The outer link of a robot arm carries 5 kg at a point 103 mm beyond its wrist. Positions count from the elbow axis and the link's middle plane. At the elbow a 15 mm shaft passes through, and a bearing stack 45.9 mm long sits round it in the middle. At 50 mm behind, a 12 mm pin takes a push rod, whose bearing lies from 30.3 to 42.3 mm to one side and loads it with up to 4.9 kN at a peak drive torque of 108 N m. On the stack turns a curved link, 8 to 22 mm off the middle on the other side, which reaches up to 69 mm ahead and swings round the pin behind. When the arm stretches, the pin meets a stop pad 40 mm wide in the middle, on a ledge 42 mm wide. At 315 mm ahead, a wrist bracket 46 mm wide turns on two bearings, 15 × 28 × 7 mm, whose outer faces are 32 mm off the middle. When the arm folds, the link's underside, 23 mm below the line of axes, meets a stop pad 85 mm out. A gripper's hose must be tied along it. Indoors, in carton dust; 200 a year.

Both ends straddle other parts and the middle does not, so the link is a beam with a fork at each end, milled from one piece of 6061. That keeps the bores of both forks true to each other.

The elbow fork is 46 mm wide inside, with 6 mm cheeks that end 1.3 mm from the rod's bearing. The rod pulls outside the fork, so the cheek beside it takes 4.9 × 62.3 / 52 = 5.9 kN, a pin pressure of 5,900 / (12 × 6) = 82 MPa. M3 set screws from the tail end hold the pin, so it can be drawn out.

The beam is 31 × 31 mm. Peak torque gives only about 15 MPa there, which leaves it stiff. Its underside is flat for the pad and has M3 threads for hose clips.

The wrist fork is 48 mm wide inside. Each 6 mm cheek has a 28 mm seat, 5 mm deep, against a 1 mm lip. A cap screwed outside clamps the bearing, which stands 2 mm proud.

The part in build123d (millimetres):

```python
"""Forearm. The origin lies on the elbow axis, in the middle plane; a runs from there to the wrist, along -X, and n runs up, along Z."""

import math
from build123d import *

NEAR, FAR = -1, 1
SIDES = (NEAR, FAR)
FORE_L = 315
CRANK_L = 50
LEAD = 0.5
PITCH = {2.5: 0.45, 3: 0.5, 4: 0.7, 5: 0.8, 6: 1, 8: 1.25}
TAP_DRILL = {2.5: 2.05, 3: 2.5, 4: 3.3, 5: 4.2, 6: 5, 8: 6.8}
CLIP_HOLE_Y = 9
FORE_CAP_TURN = 38
FORE_BOTTOM, FORE_TOP, BEAM_HALF, TAIL_R, WRIST_EYE = -23, 8, 15.5, 11.5, 23
FORK_OUT, FORK_IN, FORK_END = 29, 23, 79
WRIST_OUT, WRIST_IN, WRIST_END = 30, 24, 279
FLUTE, FLUTE_W, FLUTE_DEEP = (98, 266), 14, 1
FORE_CLIPS = (115, 235)
PUSH_PIN = 12
B6902 = (15, 28, 7)
AXLE_D = 15
SEAT_LIP, LIP_STEP = 1, 3  # an outer ring stops on a lip so thick, whose bore is so much smaller
WRIST_CAP = (43, 6, 25, 15, 34.5)
DOWN = Rot(180, 0, 0)
BACK = Rot(0, 90, 0)


def polar(r, degrees):
    return r * math.cos(math.radians(degrees)), r * math.sin(math.radians(degrees))


def closed(edges):
    face = Face(Wire(edges))
    return face if face.normal_at().Z > 0 else -face


def rounded(*corners, bevel=False):
    """A polygon of (x, y) or (x, y, radius); with bevel the third value is a chamfer."""
    points, turns = [Vector(c[0], c[1]) for c in corners], []
    for k, (p, c) in enumerate(zip(points, corners)):
        r, u, v = c[2] if len(c) > 2 else 0, (points[k - 1] - p).normalized(), (points[(k + 1) % len(points)] - p).normalized()
        half = math.acos(max(-1, min(1, u.dot(v)))) / 2
        run = r if bevel or not r else r / math.tan(half)
        turns.append((p + u * run, p + (u + v).normalized() * (r / math.sin(half) - r) if r else p, p + v * run))
    edges = []
    for (a, m, b), after in zip(turns, turns[1:] + turns[:1]):
        if (a - b).length > 1e-6:
            edges.append(Edge.make_line(a, b) if bevel else Edge.make_three_point_arc(a, m, b))
        if (b - after[0]).length > 1e-6:
            edges.append(Edge.make_line(b, after[0]))
    return closed(edges)


def wrapped(*circles):
    """The outline that runs anticlockwise round circles (x, y, r), tangent to each; a negative r is hollow."""
    normals = []
    for (x0, y0, r0), (x1, y1, r1) in zip(circles, circles[1:] + circles[:1]):
        lean = (r0 - r1) / math.hypot(x1 - x0, y1 - y0)
        normals.append(math.atan2(y1 - y0, x1 - x0) - (math.acos(lean) if abs(lean) < 1 - 1e-9 else math.pi * (lean < 0)))
    rim = lambda c, t: Vector(c[0] + c[2] * math.cos(t), c[1] + c[2] * math.sin(t))
    edges = []
    for k, c in enumerate(circles):
        a, b, after = normals[k - 1], normals[k], circles[(k + 1) % len(circles)]
        if (rim(c, a) - rim(c, b)).length > 1e-6:
            edges.append(Edge.make_three_point_arc(rim(c, a), rim(c, a + ((b - a) % math.tau - math.tau * (c[2] < 0)) / 2), rim(c, b)))
        if (rim(c, b) - rim(after, b)).length > 1e-6:
            edges.append(Edge.make_line(rim(c, b), rim(after, b)))
    return closed(edges)


def both_sides(half):
    return rounded(*half, *((p[0], -p[1], *p[2:]) for p in half[::-1]))


def lathe(*corners):
    """A half section of (diameter, z) or (diameter, z, chamfer), to revolve about Z."""
    return Plane.XZ * rounded(*((c[0] / 2, *c[1:]) for c in corners), bevel=True)


def link_side(y):
    """A sketch plane in a and n at y, that extrudes toward +Y."""
    return Plane((0, y, 0), x_dir=(-1, 0, 0), z_dir=(0, 1, 0))


def link_plan(n):
    """A sketch plane in a and -y at height n, that extrudes upward."""
    return Plane((0, 0, n), x_dir=(-1, 0, 0), z_dir=(0, 0, 1))


def axial(y, side, x=0, z=0):
    """A place at y whose Z looks to that side."""
    return Pos(x, y, z) * Rot(-90 * side, 0, 0)


def around(place, pcd, count, start=0):
    return [place * Pos(*polar(pcd / 2, start + 360 * k / count)) for k in range(count)]


def bit(*steps):
    """The room of a hole, from (diameter, depth) steps below z = 0."""
    return Solid.revolve(lathe((0, 0), *((d, -z) for d, z in steps), (0, -steps[-1][1])), 360, Axis.Z)


def plain(d, depth, lead=0):
    return bit((d + 2 * lead, 0), (d, lead), (d, depth)) if lead else bit((d, 0), (d, depth))


def tapped(m, depth):
    return bit((m, 0), (m, depth), (TAP_DRILL[m], depth), (TAP_DRILL[m], depth + 2 * PITCH[m]))


def bearing_seat(sizes, wall, lip, lead=LEAD):
    outside = sizes[1]
    return bit((outside + 2 * lead, 0), (outside, lead), (outside, wall - lip), (outside - LIP_STEP, wall - lip), (outside - LIP_STEP, wall))


def holes(room, *places):
    with Locations(*places):
        add(room, mode=Mode.SUBTRACT)


def cap_screws(place, cap):
    return around(place, cap[4], 4)


TAIL_SETS = [Pos(CRANK_L + TAIL_R, side * (FORK_IN + FORK_OUT) / 2) * BACK for side in SIDES]
CLIP_HOLES = [Pos(-a, side * CLIP_HOLE_Y, FORE_BOTTOM) * DOWN for a in FORE_CLIPS for side in SIDES]
FORE_CAP = Pos(-FORE_L, 0, 0) * Rot(0, -FORE_CAP_TURN, 0)

ends = (-CRANK_L - TAIL_R - 1, FORE_L + WRIST_EYE + 1)
with BuildPart() as arm:
    with BuildSketch(link_side(0)):
        add(wrapped((-CRANK_L, 0, TAIL_R), (0, FORE_BOTTOM + 25, 25), (FORE_L, 0, WRIST_EYE), (256, FORE_TOP + 70, -70), (96, FORE_TOP + 110, -110), (6, -23, 50)))
    extrude(amount=WRIST_OUT, both=True)
    with BuildSketch(link_plan(0)):  # a beam with a fork at each end
        add(both_sides([(ends[0], FORK_OUT), (70, FORK_OUT, 25), (91, BEAM_HALF, 20), (261, BEAM_HALF, 20), (278, WRIST_OUT, 8), (ends[1], WRIST_OUT)]))
        add(both_sides([(ends[0], FORK_IN), (FORK_END, FORK_IN, 15)]), mode=Mode.SUBTRACT)
        add(both_sides([(WRIST_END, WRIST_IN, 7), (ends[1], WRIST_IN)]), mode=Mode.SUBTRACT)
    extrude(amount=30, both=True, mode=Mode.INTERSECT)
    with BuildSketch(link_plan(FORE_TOP - FLUTE_DEEP)), Locations((sum(FLUTE) / 2, 0)):
        SlotOverall(FLUTE[1] - FLUTE[0], FLUTE_W)
    extrude(amount=5, mode=Mode.SUBTRACT)
    for side in SIDES:
        holes(plain(AXLE_D, FORK_OUT - FORK_IN, 0.3), axial(side * FORK_OUT, side))
        holes(plain(PUSH_PIN, FORK_OUT - FORK_IN, 0.3), axial(side * FORK_OUT, side, CRANK_L))
        wrist = FORE_CAP * axial(side * WRIST_OUT, side)
        holes(bearing_seat(B6902, WRIST_OUT - WRIST_IN, SEAT_LIP, 0.3), wrist)
        holes(plain(2.5, WRIST_OUT - WRIST_IN), *cap_screws(wrist, WRIST_CAP))
    holes(plain(3, TAIL_R), *TAIL_SETS)  # for the set screws of the tail pin
    holes(tapped(3, 6), *CLIP_HOLES)  # for the clips of a tool's hose

result = arm.part
```
